- Joins a live contact bridge to the end of an earthed snap spring and insulates one from the other, at 250 V and 16 A.
- Datum: spindle axis; z 0 on the front faces of both spring and bridge.
- Spring: 0.2 mm thick, ends at x 22.3, with Ø1.6 holes at (20.2, ±2.8). Its edges curl forward from y ±5.25.
- Bridge: copper, 0.8 × 4 × 12 mm, centred on x 27.5, with a Ø1.6 hole in its middle. Rivet tails stand 0.3 mm proud of its front at y ±4. It must seat on two fixed contacts that may differ in height.
- An earthed M3 stop screw, on the bridge's centre, has its tip at z 2.4 when the switch is shut. The arm snaps 0.4 mm onto it.
- Small arcs nearby.
- 50,000 yearly.

Arcs, heat and 250 V call for a flame-retardant plastic that resists tracking: PBT-GF30 V0, moulded with plain studs that are hot staked over the metal. The flame retardant brings many V0 grades down to a CTI of about 200 V, so the order must also ask for a CTI of 250 V or more.

A 2 mm plate lies in front of spring and bridge. It puts solid plastic between the bridge and the earthed screw and leaves the 0.4 mm gap. Over the spring it is 10.5 mm wide, to fit between the curled edges.

A rib, 2.5 mm deep, stands in the 3.2 mm between spring and bridge and lengthens the path along the surface. Its step lies 0.1 mm from the bridge's edge and keeps it square.

Two Ø1.5 studs grip the spring. One holds the bridge, with 0.05 mm of play. The bridge rests on a ridge 1.6 mm wide, with 0.5 mm of relief on either side. It can rock there until both contacts touch, and the rivet tails stay clear.

CAD program (FreeCAD, mm):

```python
"""Carrier."""

import FreeCAD as App
import Part
from FreeCAD import Vector

SPRING_T = 0.2
SPRING_W = 10.5
SPRING_X1 = 22.3
TONGUE_X = 18
STUD_D, STUD_HOLE, SPRING_STUDS = 1.5, 1.6, [(20.2, -2.8), (20.2, 2.8)]
CONTACT_X = 27.5
CARRIER_T, BRIDGE_W, BRIDGE_L, BRIDGE_PLAY, BRIDGE_RELIEF = 2, 4, 12, 0.05, 0.5
TAB_T = 0.8

staked = True

x0, x1, rib, edge = TONGUE_X + 0.6, CONTACT_X + 2.5, SPRING_X1 + 0.7, CONTACT_X - BRIDGE_W / 2 - 0.1
half = BRIDGE_L / 2 + 0.5
# the rib parts spring and bridge, and its step keeps the bridge square
profile = [(x0, CARRIER_T), (x0, 0), (rib, 0), (rib + 0.1, -2.5), (rib + 1.1, -2.5), (rib + 1.2, -TAB_T), (edge, -TAB_T), (edge, 0), (x1, 0), (x1, CARRIER_T)]
outline = Part.makePolygon([Vector(x, -half, z) for x, z in profile + profile[:1]])
carrier = Part.Face(outline).extrude(Vector(0, 2 * half, 0))
for side in (1, -1):
    # room for the spring's flanges
    y = side * (SPRING_W + BRIDGE_L) / 2 - BRIDGE_L / 2
    carrier = carrier.cut(Part.makeBox(rib, BRIDGE_L, 3 * CARRIER_T, Vector(0, y, -1.5 * CARRIER_T)))
    # the bridge rocks on a ridge, and so seats on both contacts
    y = side * (STUD_HOLE + BRIDGE_L) / 2 - BRIDGE_L / 2
    carrier = carrier.cut(Part.makeBox(2 * BRIDGE_W, BRIDGE_L, BRIDGE_RELIEF, Vector(edge, y, 0)))
down = Vector(0, 0, -1)
for x, y, grip in [*[(x, y, SPRING_T) for x, y in SPRING_STUDS], (CONTACT_X, 0, TAB_T + BRIDGE_PLAY)]:
    length = grip + (0 if staked else 0.75 * 1.75**2)
    carrier = carrier.fuse(Part.makeCylinder(STUD_D / 2, length, Vector(x, y, 0), down))
    if staked:
        carrier = carrier.fuse(Part.makeCylinder(1.75 * STUD_D / 2, 0.75, Vector(x, y, -grip), down))

result = carrier.removeSplitter()
Part.show(result)
```
